- Holds the two decks of a small quadcopter's body apart, standing on edge along one side of the body. Datum: its centre, x along the body, mm.
- Decks: 1.5 thick, facing surfaces 13 apart. Each has three round-ended slots 1.65 wide in line: 12.3 long at x 0, and 9.8 long at x ±21.25.
- Inside, the edge of a circuit board runs 1.7 from the web's middle plane.
- Cables must be able to pass from one face to the other.
- Load: in a hard landing the battery on the upper deck presses with 62 N, shared by two webs.
- Used outdoors, in damp.
- Needed: 4,000 a year.

A flat strip does this job. It is routed from 1.5 mm FR4, which fits the 1.65 mm slots with room for glue and leaves 0.95 mm to the circuit board.

The strip is 51 mm long and 13 mm high between its shoulders, so the shoulders set the deck spacing and the tabs only locate. Each edge has an 11 mm tab in the middle and an 8.5 mm tab at each end. Small reliefs beside the tabs let the shoulders seat, and a 0.4 mm bevel round each tip helps three tabs enter at once.

Two windows of 18 × 6 mm let cables through and save mass. The posts left beside them are 4.75, 5.5 and 4.75 mm wide. Half the landing load on them is 31 / (15 × 1.5) = 1.4 MPa. The decks bear on the shoulders between the tabs, though, and these lie over the windows, so the 3.5 mm high strips there bend. Taken as a freely supported beam with 15.5 N in its middle, each sees 15.5 × 18 / 4 = 70 N·mm, which gives 70 / (1.5 × 3.5² / 6) = 23 MPa. FR4 bears over 300 MPa in bending, so strength does not limit the windows.

The model, in CadQuery:

```python
"""Body web, drawn flat: x along the body, y up, one face on z = 0, so that the brief's centre is at z = T / 2."""

import cadquery as cq

T = 1.5  # stock laminate, the core of a 1.6 board; each batch is measured and entered here, and the decks' slots are cut 0.15 wider
RELIEF_R = 0.6  # beside each tab, so that its shoulder seats
LEAD_IN = 0.4  # all round each tab's tip
WINDOW_R = 1.2
DECK_GAP = 13
BODY_WEB_L = 51
BODY_END_TAB, BODY_MID_TAB = 8.5, 11
BODY_TABS = [(0, BODY_MID_TAB), *[(side * (BODY_WEB_L - BODY_END_TAB) / 2, BODY_END_TAB) for side in (-1, 1)]]
BODY_WINDOW, BODY_WINDOW_PITCH = (18, 6), 23.5


def reliefs(length, width, tabs):
    """The cutter's dips into the shoulders, through the corners of the tabs."""
    xs = [x + side * (tab_length / 2 + RELIEF_R) for x, tab_length in tabs for side in (-1, 1)]
    # a tab flush with the plate's end has no shoulder there
    points = [(x, y) for x in xs if abs(x) < length / 2 for y in (-width / 2, width / 2)]
    return cq.Workplane("XY").pushPoints(points).circle(RELIEF_R).extrude(T)


def tabbed(length, width, tabs):
    """A plate between two others, with tabs (x, length) on both edges."""
    plate = (
        cq.Workplane("XY")
        .box(length, width, T, centered=(True, True, False))
        .cut(reliefs(length, width, tabs))
    )
    for x, tab_length in tabs:
        plate = plate.union(
            cq.Workplane("XY")
            .pushPoints([(x, (width + T) / 2), (x, -(width + T) / 2)])
            .rect(tab_length, T)
            .extrude(T)
        )
    return plate.faces("<Y or >Y").edges().chamfer(LEAD_IN)


windows = (
    cq.Workplane("XY")
    .rarray(BODY_WINDOW_PITCH, 1, 2, 1)
    .rect(*BODY_WINDOW)
    .extrude(T)
    .edges("|Z")
    .fillet(WINDOW_R)
)

body_web = tabbed(BODY_WEB_L, DECK_GAP, BODY_TABS).cut(windows)

result = body_web
```
